On this folding quadcopter the rear arms swing down and forward to lie beside the body. This is the left one, 300 a year.

Datum O lies on the hinge axis, 26 above the ground. The arm's line runs level from O to below or above the motor; mm.

- Hinge axis: outward, 59° forward of the arm's line in plan, rising 14°. The fixed barrel's bush ends 6 inboard of O.
- Pin: 8 across, and 8.08 where it is pressed in from outboard. Its head, 11 across with flats 9 apart, seats 12 from the bush and must not turn.
- Three 1.7 wires leave the pin through a window 4.6 wide, 2.5 to 10.9 from the bush.
- The fixed stops lie between radius 9.3 and about 15. The arm meets them with faces 5 above the axis when open and 7.6 below it when folded, 168° on.
- Motor: 27.9 across, 89 from O, seat 1 below O, four M3 screws on a 16 circle from below.
- It also stands on the ground.
- Load: 28 N upward at the motor.

A skewed hinge at one end, an upright motor at the other and hidden wires between them leave no direction in which a simple mould could open. I print the arm in PA12 powder and ream the pin's seat.

The lift turns the arm about its pin with 28 N x 74 mm = 2.1 N m, toward the open stop. A web beside the eye takes it. The stop bears on the web with a lever of 8 to 14 mm about the pin's axis, and at the middle, 11 mm, that is about 190 N. The web's other face meets the folded stop. The root is cut away where the fixed fairing comes round.

From the eye, 17.4 mm across, a closed passage leads the wires into a channel 9.6 mm wide. It opens below only over its outer 36 mm, under a screwed cover. The highest stress is at the inner end of that opening, 57 mm from the motor: about 16 MPa.

The motor pad is 32 mm across and 9 deep, with 3 mm under the screw heads. A short foot under it reaches the ground.

CAD program (CadQuery, mm):

```python
"""Rear arm left. The origin lies on the ground, 26 below the datum O; x runs along the arm's line to the motor, z up."""

import math
import cadquery as cq

REAR_ROTOR = (109, 90, 25)
MOTOR_D, MOTOR_CIRCLE = 27.9, 16  # motor seat of the 2207 class ("16 x 16"): four M3 on a 16 mm bolt circle
MOTOR_SQUARE = MOTOR_CIRCLE / math.sqrt(2)
PLAY = 0.3  # at each side of a printed piece that slides or drops in
PIN_D = 8
PIN_HEAD_D = 11
PIN_HEAD_FLATS = 9
PIN_HEAD_H = 2
PIN_SEAT = 12
EYE_H = PIN_SEAT + PIN_HEAD_H
REAR_HINGE_X = 45
REAR_SWEEP = 44
REAR_AXIS_Z = 26
REAR_CROSS = 6
REAR_SKEW, REAR_RISE = -15, 14  # a rear pin points forward and up by these angles, so that the folded motor lies beside the hull, level with the belly
REAR_L = (REAR_ROTOR[0] - REAR_HINGE_X) / math.cos(math.radians(REAR_SWEEP))
WEB_TOP, WEB_UNDER = 5, 7.6  # the faces of a rear arm that meet its stops, from the pin
EYE_D, PAD_D, PAD_H, SEAT_FLOOR = 17.4, 32, 9, 3
ROOT_HALF = 7
REAR_UNDER = 16.5
REAR_KNEE, REAR_DEPTH = 26, 10  # the root's top slopes down from the pin to this place
REAR_ROWS = [(0, ROOT_HALF, REAR_AXIS_Z - WEB_UNDER, REAR_AXIS_Z + REAR_DEPTH / 2), (12, ROOT_HALF, 14.5, 28.9), (REAR_KNEE, ROOT_HALF, 15.5, REAR_UNDER + REAR_DEPTH),
             (38, 8, REAR_UNDER, 27.2), (REAR_L - 10, 8, REAR_UNDER, 28.8)]
TIP, TIP_HALF = 20.2, 6.5  # the outer edge of a leg, from the motor's axis
FOOT_ROWS = [(0, 16, 19, 1.5), (1.5, 13, 20, 2.8), (8, 5, TIP, 3.6), (17, 3, TIP - 0.1, 4.2)]
CHANNEL_HALF = 4.8
CHANNEL_H = 7.6
CHANNEL_FLOOR = 2
CHANNEL_END = 21
OPENING_L, COVER_HALF, COVER_T, COVER_SCREW_T, COVER_BOSS = 36, 5.65, 1.2, -2.5, 2.7  # the channel is open only at its outer end, so the root is a closed tube
COVER_AT = CHANNEL_END + OPENING_L / 2
M3_CLEAR = 3.4
TAP_PILOT = 1.3


def block(x, y, z):
    """A box between two values on each axis."""
    (x0, x1), (y0, y1), (z0, z1) = sorted(x), sorted(y), sorted(z)
    return cq.Workplane(origin=(x0, y0, z0)).box(x1 - x0, y1 - y0, z1 - z0, centered=False)


def peg(d, start, end, x=0, y=0):
    """A cylinder along z."""
    return cq.Workplane(origin=(x, y, start)).circle(d / 2).extrude(end - start)


def turned(profile):
    """A profile of (radius, z) turned about z."""
    return cq.Workplane("XZ").polyline(profile).close().revolve(360, (0, 0, 0), (0, 1, 0))


def both(half):
    """A whole outline from its right half."""
    return half + [(-x, y) for x, y in reversed(half) if x]


def faceted(outlines):
    """A solid with flat facets through four-cornered outlines in space."""
    sides = [[a[i - 1], a[i], b[i], b[i - 1]] for a, b in zip(outlines, outlines[1:]) for i in range(4)]
    faces = [cq.Face.makeFromWires(cq.Wire.makePolygon(points, close=True)) for points in [outlines[0], *sides, outlines[-1]]]
    return cq.Solid.makeSolid(cq.Shell.makeShell(faces))


def rear_eye():
    """The rear hinge in its arm's frame: z along the pin, x toward the motor."""
    skew, rise = math.radians(REAR_SKEW - REAR_SWEEP), math.radians(REAR_RISE)
    way = cq.Vector(math.cos(skew) * math.cos(rise), math.sin(skew) * math.cos(rise), math.sin(rise))
    return cq.Location(cq.Plane(cq.Vector(0, 0, REAR_AXIS_Z) - way * REAR_CROSS, xDir=(-math.sin(skew), math.cos(skew), 0), normal=way))


def arm_skin(rows, length, seat, limb):
    """Beam, motor pad and leg or foot of an arm, solid."""
    def section(s, half, under, top):
        corners = both([(half - 0.7, under), (half, under + 0.7), (half, top - 1.4), (half - 1.6, top)])
        return cq.Wire.makePolygon([(s, t, z) for t, z in corners], close=True)

    def level(z, inner, outer, half):
        wire = cq.Wire.makePolygon([(length + s, t, z) for s, t in oblong(inner, outer, half)], close=True)
        return wire.fillet2D(min(0.9, half / 2), wire.Vertices())

    pad = (
        cq.Workplane(origin=(length, 0, seat - PAD_H))
        .circle(PAD_D / 2).extrude(PAD_H)
        .polyline([(11, -11.4), (TIP, -TIP_HALF), (TIP, TIP_HALF), (11, 11.4)]).close().extrude(PAD_H)
        .polyline([(-23, -rows[-1][1] + 1), (-11, -11.4), (-11, 11.4), (-23, rows[-1][1] - 1)]).close().extrude(PAD_H)
    )
    return (
        cq.Workplane(obj=cq.Solid.makeLoft([section(*row) for row in rows], True))
        .union(pad)
        .union(cq.Solid.makeLoft([level(*row) for row in limb], True))
        .cut(peg(MOTOR_D + 2.4, seat, seat + 6, length))
    )


def double_d(d, flats, start, end):
    """A round with two flats, which face +y and -y."""
    return peg(d, start, end).intersect(cq.Workplane().box(2 * d, flats, 200))


def seat(d, start, end, lead=0.3):
    """A hole along z, with a lead-in at its start."""
    way = math.copysign(lead, end - start)
    return turned([(0, start), (d / 2 + lead, start), (d / 2, start + way), (d / 2, end), (0, end)])


def arm_features(arm, start, length, under, seat_z):
    """Cuts the motor seat and the wire channel into the arm, and leaves the boss for its cover."""
    screws = cq.Workplane(origin=(length, 0, seat_z - SEAT_FLOOR)).rarray(MOTOR_SQUARE, MOTOR_SQUARE, 2, 2)
    cover_x = length - COVER_AT
    return (
        arm
        .cut(screws.circle(M3_CLEAR / 2).extrude(SEAT_FLOOR))
        .cut(cq.Workplane(origin=(length, 0, seat_z - 20)).rarray(MOTOR_SQUARE, MOTOR_SQUARE, 2, 2).circle(6.2 / 2).extrude(20 - SEAT_FLOOR))
        .cut(peg(6.8, seat_z - PAD_H, seat_z, length))  # under the shaft's end screw
        .cut(block((length - CHANNEL_END - 9, length - 14), (-3.1, 3.1), (under + 3, seat_z + 2.2)))  # the phase wires' way in
        .cut(rounded(start, length - CHANNEL_END, CHANNEL_HALF, (under + CHANNEL_FLOOR, under + CHANNEL_H), 1.5))
        .cut(rounded(cover_x - OPENING_L / 2, cover_x + OPENING_L / 2, CHANNEL_HALF, (under, under + CHANNEL_FLOOR), 1.5))
        .cut(rounded(cover_x - OPENING_L / 2 - 1 - PLAY, cover_x + OPENING_L / 2 + 1 + PLAY, COVER_HALF + PLAY, (under - 2, under + COVER_T), 2.1))
        .union(peg(2 * COVER_BOSS, under + 2.8, under + CHANNEL_H + 0.5, cover_x, COVER_SCREW_T))
        .cut(seat(TAP_PILOT, under + 2.8, under + CHANNEL_H, 0.2).translate((cover_x, COVER_SCREW_T, 0)))
    )


def oblong(start, end, half):
    return [(start, -half), (end, -half), (end, half), (start, half)]


def rounded(start, end, half, z, radius):
    """An oblong between two heights, its upright edges rounded."""
    return block((start, end), (-half, half), z).edges("|Z").fillet(radius)


def eye_features(arm, eye):
    """The pin's seat, and the pocket that keys its head."""
    return (
        arm
        .cut(peg(PIN_D, -1, EYE_H).val().moved(eye))
        .cut(seat(PIN_D, PIN_SEAT, 0).val().moved(eye))
        .cut(double_d(PIN_HEAD_D + 0.2, PIN_HEAD_FLATS + 0.1, PIN_SEAT, EYE_H + 6).val().moved(eye))
    )


def rear_middle(s):
    """The height of the middle of a rear arm's root."""
    return REAR_AXIS_Z + (REAR_UNDER + REAR_DEPTH / 2 - REAR_AXIS_Z) * min(s / REAR_KNEE, 1)


def make_rear_arm_right():
    web = [(0, 0.4, 6, -WEB_UNDER, WEB_TOP), (15.5, 0.4, 12, -WEB_UNDER, WEB_TOP), (26, 13, 22, -10, -4)]  # from the pin; along it; across it
    passage = [(0, 2.3), (7, 2.3), (16, CHANNEL_HALF - 0.2), (REAR_KNEE + 2, CHANNEL_HALF - 0.2)]
    eye = rear_eye()
    barrel = turned([(0, 0), (EYE_D / 2 - 0.5, 0), (EYE_D / 2, 0.5), (EYE_D / 2, EYE_H - 1.5), (EYE_D / 2 - 1.5, EYE_H), (0, EYE_H)])
    arm = (
        arm_skin(REAR_ROWS, REAR_L, REAR_ROTOR[2], FOOT_ROWS)
        .cut(block((-14, 21), (-WEB_UNDER, -20), (-1, EYE_H / 2 + 0.5)).val().moved(eye))  # room for the fairing when folded
        .union(barrel.val().moved(eye))
        .union(faceted([[(x, y0, z0), (x, y1, z0), (x, y1, z1), (x, y0, z1)] for x, z0, z1, y0, y1 in web]).moved(eye))  # meets the stops
        .cut(block((-14, 14), (-14, 14), (-5, 0)).val().moved(eye))
    )
    arm = eye_features(arm, eye)
    arm = arm_features(arm, REAR_KNEE, REAR_L, REAR_UNDER, REAR_ROTOR[2])
    return arm.cut(faceted([[(s, t, rear_middle(s) + z) for t, z in ((-2.3, -2.3), (edge, -2.3), (edge, 2.3), (-2.3, 2.3))] for s, edge in passage]))  # from the channel to the pin's window


result = make_rear_arm_right().mirror("XZ")
```
